Before a test, the operator centres a sliding plate by eye. He needs a fixed mark beside the plate's edge, to read against three ticks. The mark is mounted inside the wall of an oil moat; 25 are needed a year. Heights are from the upper of two mounting holes.

- Wall: two 5.5 mm through holes, one 25 mm below the other, reachable from outside.
- On the wall's inner face lies a 5 mm spacer with the same holes, 19 mm wide and 44 mm high.
- Above +37 mm the plate's side runs 14 mm inside the wall's inner face; below that, the side of a stone slab lies flush with it. The mark must never touch the plate.
- Ticks: 1.2 mm wide and 12.7 mm apart; their lower ends are at +39.1 mm.
- A rubber trim on the wall hides everything below +25 mm from outside.
- Oil splashes, 10 to 45 °C. No load but an occasional knock.

The mark must rise from behind the trim to just under the ticks, in a gap of 9 mm between spacer and stone. A flat blade does this. It is laser cut from 5 mm S235, tapped, tumbled to take off the sharp edges, and painted white to show against the dark gap behind it.

At 5 mm thick it stays 4 mm from the moving plate and the stone. That is too little for M5 nuts, so the blade itself has two M5 threads, 25 mm apart, and the screws come from outside the wall.

The tip ends at +38 mm, 1.1 mm below the ticks, so it doesn't cover them. It tapers over its last 15 mm from 19 mm to a 2 mm flat, close to the width of a tick. The taper starts 2 mm below the trim's top, so what shows from outside is all point. The 19 mm body matches the spacer.

The model, in FreeCAD:

```python
"""Pointer. The origin is its upper screw; M5 threads."""

import FreeCAD as App
import Part
from FreeCAD import Vector

POINTER_PITCH = 25
POINTER_W, POINTER_TOP, POINTER_TIP, POINTER_LAND = 19, 38, 15, 2
POINTER_T, POINTER_FOOT = 5, 35


def mirrored(half):
    return half + [(-x, y) for x, y in reversed(half)]


POINTER_HOLES = [(0, 0), (0, -POINTER_PITCH)]
drilled = True

half = [(POINTER_W / 2, -POINTER_FOOT), (POINTER_W / 2, POINTER_TOP - POINTER_TIP), (POINTER_LAND / 2, POINTER_TOP)]
points = [Vector(x, y, 0) for x, y in mirrored(half)]
profile = Part.Face(Part.makePolygon(points + points[:1]))
pointer = profile.extrude(Vector(0, 0, POINTER_T))
if drilled:
    for x, y in POINTER_HOLES:
        pointer = pointer.cut(Part.makeCylinder(5 / 2, POINTER_T + 2, Vector(x, y, -1)))

result = pointer
Part.show(result)
```
